At 3,000 rpm this part joins a mower's blade disc to its motor, with 0.2 N m rated and 0.5 N m peak. Measure down from the shaft's 10 mm shoulder. The shaft is 8 mm across and 16.5 long, with an M4 thread in its end and a 2 x 2 x 14 key, centred at 8.25, that stands 0.8 mm proud. The disc's upper face lies at 14 mm; it is 3 mm thick, with a 14.2 mm centre hole and three 4.5 mm holes on a 32 mm circle. A shield with a 45.6 mm hole must pass over this part once it is fitted. If a blade is lost, about 19 N pulls sideways as the disc turns. Clippings and water reach it. 20,000 a year.

True running matters most at 3,000 rpm, so bore, spigot and disc face are turned on one axis from 6061-T6 bar. Aluminium also takes the threads and the key without inserts.

The hub is 17 mm long, 0.5 mm more than the shaft. A washer and screw in the shaft's end therefore draw the hub against the shoulder instead of bottoming on the shaft. The broached keyway is 2 mm wide and 1 mm deep. At 0.5 N m the key carries 0.5/0.004 = 125 N, or about 13 MPa on its exposed side.

A 14 mm spigot centres the disc. The flange above it is 44 mm across, which lets the shield pass with 0.8 mm all round, and 6 mm thick, for three M4 threads. Above the flange the body narrows to 20 mm.

The model, in build123d:

```python
"""Disc hub. Keyed on the motor's shaft, and drawn up against its shoulder by a screw in the shaft's end.

z points up and the shoulder is at z = 47, so a depth d below the shoulder is z = 47 - d.
"""

from build123d import *

SHAFT_D = 8
KEY, KEYWAY_DEEP = (2, 14), (1.2, 1)  # DIN 6885 A: width and length; in shaft and hub
HUB_LEVELS, HUB_DS, HUB_PCD = (30, 33, 39, 47), (14, 44, 20), 32


def block(x0, x1, y0, y1, z0, z1):
    return Solid.make_box(x1 - x0, y1 - y0, z1 - z0, Plane((x0, y0, z0)))


def spun(profile):
    """A section (radius, z), turned about Z."""
    return Solid.revolve(Face(Wire.make_polygon([(r, 0, z) for r, z in profile])), 360, Axis.Z)


(low, face, back, top), (spigot, flange, body) = HUB_LEVELS, HUB_DS
with BuildPart() as hub:
    add(spun([(0, low), (spigot / 2 - 0.5, low), (spigot / 2, low + 0.5), (spigot / 2, face), (flange / 2, face), (flange / 2, back), (body / 2, back), (body / 2, top - 0.5),
              (body / 2 - 0.5, top), (0, top)]))
    add(spun([(0, low), (SHAFT_D / 2, low), (SHAFT_D / 2, top - 0.4), (SHAFT_D / 2 + 0.4, top), (0, top)]), mode=Mode.SUBTRACT)
    with PolarLocations(HUB_PCD / 2, 3, 60):
        Hole(2, 100)  # M4
    add(block(0, SHAFT_D / 2 + KEYWAY_DEEP[1], -KEY[0] / 2, KEY[0] / 2, low, top), mode=Mode.SUBTRACT)

result = hub.part
```
